Design the adjustable mounting for the rear track wheel of a 12 t tracked vehicle, one on each side of the hull.

The datum is a point on the hull's flat outer face. Four M20 threads lie 120 mm in front of and behind it, 100 mm above and below. Your part carries a fixed steel stub axle, 100 mm in diameter at its root, at the datum's height.

The axle must move from 60 mm in front of the datum to 60 mm behind it to tension the track. The track's links have a pitch of 213 mm, and a worn track should be shortened by taking one out. An M16 jack bolt, 17 mm off the hull, pushes the part rearward on its front edge at axle height.

At worst the wheel carries 22 kN, acting 300 mm out from the hull. Mud gets everywhere. 24 a year.

Taking out one link shortens the track's loop by 213 mm, which the wheel makes up by moving half of that, 107 mm. The 120 mm of travel covers it.

A flat plate with four slots does the job. It is laser-cut from 25 mm S355 and measures 440 × 280 mm. The slots are 21 mm wide with 120 mm between end centres, and 29.5 mm of steel remains to the plate's edges even at their ends. The axle's root is welded into a 100.4 mm hole in the middle.

The wheel's load makes 22 × 0.3 = 6.6 kN·m. Over bolt rows 200 mm apart that pulls 16.5 kN on each of two bolts. Half the moment bends the plate across the axle's hole, where 340 mm of width remains: about 93 MPa.

The 25 mm thickness also gives the jack bolt its full face, which reaches from 9 to 25 mm off the hull.

The part in OpenSCAD (millimetres):

```openscad
// Idler slide. The origin is the axle's centre on the hull's face, which lies at the datum in mid-travel; X runs rearward and Z out from the hull.

$fn = 96;

SIDES = [1, -1];
CLEAR_20 = 21;
WELD_GAP = 0.4;  // a cut hole over the boss or tube that is welded into it
SLIDE = [440, 280];
SLIDE_R = 15;
SLIDE_T = 25;
SLIDE_BOLTS = [240, 200];
IDLER_TRAVEL = [-10, 110];  // from the wheel's place on a new track, 50 in front of the datum; at its end one link comes out, and the wheel goes forward again
BORE = 100;

function full(travel) = travel[1] - travel[0];

module at_corners(size) {
    for (a = SIDES, b = SIDES)
        translate([a * size[0] / 2, b * size[1] / 2])
            children();
}

module slot(d, travel) {
    hull()
        for (a = SIDES)
            translate([a * travel / 2, 0])
                circle(d = d);
}

linear_extrude(SLIDE_T)
    difference() {
        offset(r = SLIDE_R)
            offset(delta = -SLIDE_R)
                square(SLIDE, center = true);
        at_corners(SLIDE_BOLTS)
            slot(CLEAR_20, full(IDLER_TRAVEL));
        circle(d = BORE + WELD_GAP);
    }
```
